- Cools a drone's 1.2 GHz video transmitter, which takes up to 7 W.
- Datum: centre of the transmitter, y to the nose.
- Transmitter: 48 mm square. Its 32 x 40 mm shield carries a thermal pad, whose top, once pressed, is level with four 6 mm corner bosses.
- The bosses have 3.4 mm holes at (±20, ±20). Screws with 5.5 mm heads pass from above through this part and the transmitter into posts below, and must press the pad evenly.
- Air: flight wind. The part sits 43 mm above the four propellers and about 40 mm outside their discs, so in hover it gets only some of the air that they draw in; almost none on the ground.
- Outdoors, dew.
- Quantity: 300 a year.

7 W from a 50 mm square needs more surface than a flat plate offers, and a flat contact face. The sink is milled from 6061-T6 and tumbled. An extrusion would be cheaper per piece, but only with parallel fins; these fan out.

The base is 3 mm thick with four 3.4 mm holes. Seven fins, 2.4 mm thick, rise to 11 mm overall. They spread at 20 degree steps, which keeps them clear of the screw heads and leaves just under 5 mm between them at the narrow end for a cutter. They add about 2,200 mm² and bring the cooled surface to roughly 5,200 mm².

At an assumed 40 W/m²K, which takes a flight wind of about 5 m/s, that means about 34 K over the air. Hover is worse, as no downwash reaches the sink: at an assumed 20 W/m²K it is about 67 K. Whether the transmitter bears that has to be measured in a long hover. In still air it would be several times the 34 K, so ground running has to be short. The base also has a pointed nose. It is closed over the whole thermal pad: even an 11 x 4.4 mm slot there would leave 44 mm² of the pad neither pressed nor covered, and dew would reach it.

The model, in FreeCAD:

```python
"""Heat sink."""

import FreeCAD as App
import Part
from FreeCAD import Vector

M3_CLEAR = 3.4
CORNERS = {"front left": (-1, 1), "front right": (1, 1), "rear right": (1, -1), "rear left": (-1, -1)}
SINK = 50
SINK_T = 3
SINK_H = 11
SINK_R = 3
SINK_HOLES = [(sx * 20, sy * 20) for sx, sy in CORNERS.values()]
SINK_NOSE = (16, 6)
FIN_T, FIN_FOCUS, FIN_START, FINS = 2.4, -22, 20, {0: 50, 20: 47, 40: 35, 60: 26}  # angle from the nose: reach


def upright_edges(shape):
    return [e for e in shape.Edges if e.BoundBox.ZLength > SINK_T / 2]


def at_nose_root(edge):
    return abs(abs(edge.CenterOfMass.x) - SINK_NOSE[0] / 2) < 0.1


def slot(start, end, width):
    """Flat slot along x, with round ends that reach start and end."""
    r = width / 2
    a, b = start + r, end - r
    edges = [
        Part.LineSegment(Vector(a, -r, 0), Vector(b, -r, 0)).toShape(),
        Part.Arc(Vector(b, -r, 0), Vector(end, 0, 0), Vector(b, r, 0)).toShape(),
        Part.LineSegment(Vector(b, r, 0), Vector(a, r, 0)).toShape(),
        Part.Arc(Vector(a, r, 0), Vector(start, 0, 0), Vector(a, -r, 0)).toShape(),
    ]
    return Part.Face(Part.Wire(edges))


half = SINK / 2
plan = Part.makePolygon([
    Vector(-half, -half, 0),
    Vector(half, -half, 0),
    Vector(half, half, 0),
    Vector(SINK_NOSE[0] / 2, half, 0),
    Vector(0, half + SINK_NOSE[1], 0),
    Vector(-SINK_NOSE[0] / 2, half, 0),
    Vector(-half, half, 0),
    Vector(-half, -half, 0),
])
sink = Part.Face(plan).extrude(Vector(0, 0, SINK_T))
sink = sink.makeFillet(SINK_R, [e for e in upright_edges(sink) if not at_nose_root(e)])
sink = sink.makeFillet(2 * SINK_R, [e for e in upright_edges(sink) if at_nose_root(e)])
sink = sink.cut([Part.makeCylinder(M3_CLEAR / 2, SINK_T + 2, Vector(x, y, -1)) for x, y in SINK_HOLES])

fins = []
for angle, reach in FINS.items():
    for way in {angle, -angle}:
        fin = slot(FIN_START, reach, FIN_T).extrude(Vector(0, 0, SINK_H))
        fin.Placement = App.Placement(Vector(0, FIN_FOCUS, 0), App.Rotation(Vector(0, 0, 1), 90 + way))
        fins.append(fin)

result = sink.multiFuse(fins).removeSplitter()
Part.show(result)
```
